In a rotary indexer, this wheel turns the spindle from a hardened steel worm at 90:1. Distances run back from its face against the main bearing.

- Worm: single start, right hand, pitch diameter 24.75, outside 27.75, lead 4.72, 20 degree flanks. Its axis crosses at 19, 80 mm from the spindle's. To take up wear it can move 0.3 closer.
- Spindle: 70 diameter, key 12 x 8 x 28.
- Clamped between the bearing's inner ring (80 bore, 98 outside) at 0 and a locknut at 32. The nut is 92 across and 14 wide, and needs spanner room.
- Carries a steel homing dog from 30 to 42, seated at 58 radius, held by one radial M4 screw at 36.5.
- Enters the housing through a 140 bore.
- 100 N m at the spindle, in an oil bath.
- The works' hobber feeds only along the axis.
- 300 a year.

At 100 N m the teeth carry 100 / 0.0676 = 1.5 kN, sliding on hard steel, so the wheel is aluminium bronze. A straight-cut wheel would touch the worm only near its middle. I throat the 18 mm face so the flanks wrap the worm and bear along lines.

The hobber cannot cut a throat, so the blank is turned, the keyway broached, and the 90 gaps milled on five axes with a 1.5 mm ball cutter. That gives fully rounded roots of about R 0.8. They lie 2.1 mm below the pitch circle, while the worm's crest reaches 1.5, so 0.3 mm of clearance remains with the worm moved fully in.

The outside is 139.6 mm, to pass the 140 bore.

The dog has to sit outside the locknut. A skirt, 116 outside and 104 inside, reaches back round the nut, leaves 6 mm all round it for a spanner, and takes the dog's M4 thread.

CAD program (FreeCAD, mm):

```python
"""Worm wheel. Throated, with flanks that envelop the worm: the teeth bear along lines across the face, about 270 MPa at 100 N m.
Z runs toward the main bearing: the face against it, the brief's 0, is at Z 84, and the locknut's seat, the brief's 32, at Z 52."""

import FreeCAD as App
import Part
from FreeCAD import Vector
from math import asin, cos, degrees, dist, hypot, pi, radians, sqrt, tan

FILLER_STATION = 47.5
SHOULDER_D = 90
BEARING_BACK = 84
SEAT_D = 70
HUB_BACK = 52
WHEEL_KEY = (12, 8, 28, 5, 3.3)
MODULE, WHEEL_TEETH, WHEEL_WIDTH, CENTRES, WORM_STATION = 1.5, 90, 18, 80, 65
WORM_PITCH_D = 24.75
HELIX = degrees(asin(MODULE / WORM_PITCH_D))
LEAD = pi * MODULE / cos(radians(HELIX))
WHEEL_PITCH_R, WHEEL_D, THROAT_R = LEAD * WHEEL_TEETH / 2 / pi, 139.6, WORM_PITCH_D / 2 - MODULE
ROOT_DEPTH, ROOT_ROUND = 1.4 * MODULE, 0.95  # the wheel's root under its pitch circle, and the height of its round
WHEEL_BACK, WHEEL_FRONT = WORM_STATION - WHEEL_WIDTH / 2, WORM_STATION + WHEEL_WIDTH / 2
SKIRT_D, SKIRT_BORE, SKIRT_BACK = 116, 104, 42  # on the wheel's back; it carries the homing dog, whose screw a key reaches through the housing's oil filler
ORIGIN, AXIS = Vector(0, 0, 0), Vector(0, 0, 1)
WHEEL = [(SEAT_D + 0.02, HUB_BACK, 0.5), (SKIRT_BORE, HUB_BACK), (SKIRT_BORE, SKIRT_BACK, 0.5), (SKIRT_D, SKIRT_BACK, 0.5),
         (SKIRT_D, WHEEL_BACK), (WHEEL_D, WHEEL_BACK), (WHEEL_D, WHEEL_FRONT), (SHOULDER_D, WHEEL_FRONT),
         (SHOULDER_D, BEARING_BACK, 0.5), (SEAT_D + 0.02, BEARING_BACK, 0.5)]


def chamfered(section):
    """The (radius, station) corners of a section, with its chamfers cut."""
    corners, points = [(p[0] / 2, p[1]) for p in section], []
    for i, here in enumerate(corners):
        if len(section[i]) == 2:
            points.append(here)
            continue
        for other in (corners[i - 1], corners[(i + 1) % len(corners)]):
            points.append(tuple(a + (b - a) * section[i][2] / dist(here, other) for a, b in zip(here, other)))
    return points


def turn(section):
    points = [Vector(r, 0, z) for r, z in chamfered(section)]
    return Part.Face(Part.makePolygon(points + points[:1])).revolve(ORIGIN, AXIS, 360)


def keyway(key, bore):
    return Part.makeBox(bore / 2 + key[4], key[0], 400, Vector(0, -key[0] / 2, -200))


def wheel_gap(offset):
    """The worm wheel's first gap, at an offset from its middle plane: there the worm's section rolls on it as a rack.
    The root is a full round of about R 0.8, for the 1.5 ball cutter that stands in for a radially fed hob"""
    worm_r, slope, rise = WORM_PITCH_D / 2, tan(radians(20)), LEAD / 2 / pi
    tip = sqrt((worm_r + ROOT_DEPTH) ** 2 - offset ** 2)
    crest, foot = tip - ROOT_ROUND, min(CENTRES - WHEEL_D / 2, tip - 1.3 * ROOT_ROUND)

    def contact(side, height):
        r = hypot(height, offset)
        along = side * (LEAD / 4 - (r - worm_r) * slope) + rise * asin(offset / r)
        reach = (height - worm_r) / (side * slope * height / r + rise * offset / r ** 2)  # from the pitch point
        turned = App.Rotation(AXIS, 180 / WHEEL_TEETH + degrees((along - reach) / WHEEL_PITCH_R))
        return turned.multVec(Vector(CENTRES - height, reach, 0))

    left, right = ([contact(side, crest + (foot - crest) * i / 4) for i in range(5)] for side in (1, -1))
    root = (left[0] + right[0]).normalize() * (CENTRES - tip)
    return gap_between(left, right, root).translated(Vector(0, 0, WORM_STATION + offset))


def spline(points):
    curve = Part.BSplineCurve()
    curve.interpolate(points)
    return curve.toShape()


def gap_between(left_flank, right_flank, root):
    arc = Part.Arc(right_flank[0], root, left_flank[0])
    first, last = arc.FirstParameter, arc.LastParameter
    return Part.Wire([
        spline(left_flank),
        Part.LineSegment(left_flank[-1], right_flank[-1]).toShape(),
        spline(right_flank[::-1]),
        spline([arc.value(first + (last - first) * i / 4) for i in range(5)]),
    ])


sections = [wheel_gap((WHEEL_WIDTH + 1) * i / 6) for i in range(-3, 4)]
gap = Part.makeLoft(sections, True, False, False, 8)

wheel = turn(WHEEL).cut(Part.makeTorus(CENTRES, THROAT_R, Vector(0, 0, WORM_STATION)))
wheel = wheel.rotated(ORIGIN, AXIS, 180 / WHEEL_TEETH)  # the seams of the round faces fall in the first gap
wheel = wheel.cut(keyway(WHEEL_KEY, SEAT_D))
wheel = wheel.cut(Part.makeCylinder(4 / 2, (SKIRT_D - SKIRT_BORE) / 2 + 2,
                                    Vector(0, SKIRT_BORE / 2 - 1, FILLER_STATION), Vector(0, 1, 0)))  # M4 for the dog
wheel = wheel.cut([gap.rotated(ORIGIN, AXIS, 360 * i / WHEEL_TEETH) for i in range(WHEEL_TEETH)])

result = wheel
Part.show(result)
```
